A cross tube, 16 mm outside, keeps two legs of a spraying drone's landing gear from spreading, and this part joins its end to a leg tube of 22 mm. The axes meet at 76°; from that point the cross tube ends 15 mm away and has a 3.4 mm hole at 28 mm, square to the plane of both axes. The leg has no hole here: the joint must slide and turn on it until the whole gear stands square, and then be fixed with a key from outboard; the room for that lies on the side that faces away from the tank, square to the same plane. A 4 g landing pulls on the cross tube with about 190 N, among mud and spray; this hand is needed 600 times a year.

One side must be adjustable and the other fixed, so the part is a split ring on the leg with a plain socket for the cross tube. The skewed junction is awkward to machine but easy to cast, so I choose a gravity casting in A356 on two sand cores, bored afterwards.

The ring is 28 mm long and 29 mm outside, with a 22.2 mm bore. It slides freely on the leg until an M3 bolt draws its 1.5 mm slit together. The bolt sits in a block of two ears that stands 23 mm out on the side away from the tank, with its hole 18.5 mm from the leg's axis, clear of the ring. Nothing has to be drilled in the leg, where a hole would weaken it.

The socket is 22 mm outside and holds the cross tube over 21 mm, from the stop at 15 mm to the mouth at 36 mm. An M3 bolt through both carries the 190 N pull. Radii of 1.5 mm ease the corners where ring, socket and ears meet.

The model, in build123d:

```python
"""Cross clamp."""

import math
from build123d import *

CLEAR = {3: 3.4, 4: 4.5, 5: 5.5}
LEAD_IN = 0.5
SPLAY = 15
RAKE = 21
LEG_D = 22
ELBOW_PLAY = 0.2
CROSS_D = 16
TEE_RING_D, TEE_RING_L, TEE_SOCKET_D, TEE_STOP, TEE_MOUTH, TEE_BOLT = 29, 28, 22, 15, 36, 28
TEE_EAR_W, TEE_EAR_L, TEE_EAR_TOP, TEE_SCREW_Z, TEE_SLIT = 10, 10, 23, 18.5, 1.5
TEE_SKEW = math.degrees(math.asin(math.sin(math.radians(SPLAY)) * math.cos(math.radians(RAKE))))
LOW = (Align.CENTER, Align.CENTER, Align.MIN)


def polar(r, angle, side=0.0):
    """The point r along a line at that angle, and side to the left of it."""
    c, s = math.cos(math.radians(angle)), math.sin(math.radians(angle))
    return r * c - side * s, r * s + side * c


def face_of(points, plane=Plane.XY):
    return plane * Face(Wire.make_polygon([Vector(*p) for p in points]))


def on(point, way):
    """A place at the point whose z axis looks along way."""
    return Location(Plane(Vector(point), z_dir=Vector(way)))


def bore(point, way, d, depth):
    return Solid.make_cylinder(d / 2, depth, Plane(Vector(point), z_dir=Vector(way)))


def holes_of(rows):
    return [bore(p - w, w, d, depth + 1) for p, w, d, depth in rows]


TEE_UP = Vector(*polar(1, 90 - TEE_SKEW))  # the leg's axis in a cross clamp's frame, whose x runs along the cross tube
TEE_ACROSS = Vector(TEE_UP.Y, -TEE_UP.X)


def tube_seat(direction, stop, mouth, d):
    r = (d + ELBOW_PLAY) / 2
    return on((0, 0, 0), direction) * Solid.revolve(face_of([(0, stop), (r, stop), (r, mouth - LEAD_IN), (r + LEAD_IN, mouth), (0, mouth)], Plane.XZ), 360, Axis.Z)


TEE_SOCKET = (Vector(1, 0), TEE_STOP, TEE_MOUTH, CROSS_D)


def tee_body(hand):
    """A cross clamp before its bores; hand says on which side its ears stand."""
    with BuildPart() as body:
        add(bore(TEE_UP * (-TEE_RING_L / 2), TEE_UP, TEE_RING_D, TEE_RING_L))
        add(bore((0, 0, 0), (1, 0, 0), TEE_SOCKET_D, TEE_MOUTH))
        with BuildSketch(Plane((0, 0, hand * TEE_EAR_TOP), x_dir=TEE_ACROSS, z_dir=(0, 0, -hand))):
            RectangleRounded(TEE_EAR_W, TEE_EAR_L, 1.5)
        extrude(amount=TEE_EAR_TOP - 10, taper=-2)
        on_ring = body.edges().filter_by(lambda e: abs(e.center().cross(TEE_UP).length - TEE_RING_D / 2) < 0.05)
        fillet(on_ring.filter_by(lambda e: abs(e.center().dot(TEE_UP)) < TEE_RING_L / 2 - 0.1 and abs(e.center().Z) > 1), 1.5)
    return body.part


def tee_holes(hand):
    return [(Vector(TEE_BOLT, 0, TEE_SOCKET_D / 2), Vector(0, 0, -1), CLEAR[3], TEE_SOCKET_D + 1), (TEE_ACROSS * (-TEE_EAR_W / 2) + Vector(0, 0, hand * TEE_SCREW_Z), TEE_ACROSS, CLEAR[3], TEE_EAR_W + 1)]


hand = 1

with BuildPart() as clamp:
    add(tee_body(hand))
    add(bore(TEE_UP * -20, TEE_UP, LEG_D + ELBOW_PLAY, 40), mode=Mode.SUBTRACT)
    add(tube_seat(*TEE_SOCKET), mode=Mode.SUBTRACT)
    with Locations(Plane((0, 0, 0), x_dir=TEE_ACROSS, z_dir=(0, 0, hand))):
        Box(TEE_SLIT, TEE_RING_L + 2, TEE_EAR_TOP + 1, align=LOW, mode=Mode.SUBTRACT)
    add(holes_of(tee_holes(hand)), mode=Mode.SUBTRACT)

result = clamp.part
```
